An operator panel of 20 kg stands off a cabin wall on this part, which also hides its two cables, 8 and 5 mm thick; 30 a year. From a point on the wall 1,085 mm above the floor, the panel's back plate passes 149 mm out and leans back 10 degrees, its weight acts 195 out and 130 to the right, and the cables come through a 30 mm hole in the wall and a 40 mm hole in the panel, both 40 to the left. The wall is 2 mm sheet and ends at a doorway 40 mm to the right, with a 60 mm wide jamb behind that edge.

The panel hangs off to one side, so it twists the arm with 25 N m as well as bending it with 38 N m. A closed tube takes both easily and serves as the cable duct: S235, 140 wide, 80 high, 4 thick, welded at both ends and painted.

One end is sawn square for the wall, the other at 10 degrees, so the tube is 142 long at the top and 156 at the bottom and the panel leans without a wedge. Inside it is 132 wide, which takes in the whole 40 mm hole.

The thin wall is the weak place, not the tube. A wide foot spreads the load over the sheet and the jamb. The price is that the last 30 mm on the right stands past the wall's edge and can't be welded there. A plain tube would also be open to the doorway there, over a strip 26 wide and 72 high, and dust would get in to the cables and through the 40 mm hole into the panel. So a plate 28 wide, 76 high and 2 thick is welded over that strip of the tube's end, which leaves a ledge of 2 mm for the weld. It lies flush with the wall sheet, and the seam between the two is welded from the doorway. The cables don't fill the 30 mm hole in the wall, so it is packed with sealing putty round them once they are in.

CAD program (OpenSCAD, mm):

```openscad
// Panel arm.

$fn = 96;

CABIN_Y = 2050;
PANEL = [550, 480, 90];
PANEL_AT = [-610, -2290, 1085];
PANEL_TILT = 10;
WALL_EDGE_X = 40;  // from the arm's middle; the doorway begins here
CLOSING_PLATE = [28, 2, 76];  // laps the tube's wall by 2, and leaves 2 for the weld
PANEL_ARM = [140, 80, 4];
PANEL_REACH = -CABIN_Y - PANEL_AT[1] - PANEL[2] / cos(PANEL_TILT);

module rounded_rectangle(w, h, r) {
    offset(r = r)
        square([w - 2 * r, h - 2 * r], center = true);
}

// Hollow section EN 10210 [width, height, wall], corner radius 1.5 walls.
// Runs from the origin along -y.
module tube(length, section) {
    w = section[0];
    h = section[1];
    wall = section[2];
    rotate([90, 0, 0])
        linear_extrude(height = length)
            difference() {
                rounded_rectangle(w, h, 1.5 * wall);
                rounded_rectangle(w - 2 * wall, h - 2 * wall, 0.5 * wall);
            }
}

// Everything behind the tilted panel's back.
module panel_side() {
    size = 2 * PANEL_ARM[0];
    translate([0, -PANEL_REACH, 0])
        rotate([-PANEL_TILT, 0, 0])
            translate([-size / 2, -size, -size / 2])
                cube(size);
}

difference() {
    union() {
        tube(PANEL_REACH + 20, PANEL_ARM);
        // beside the wall sheet, over the open end
        translate([WALL_EDGE_X, 0, -CLOSING_PLATE[2] / 2])
            cube(CLOSING_PLATE);
    }
    panel_side();
}
```
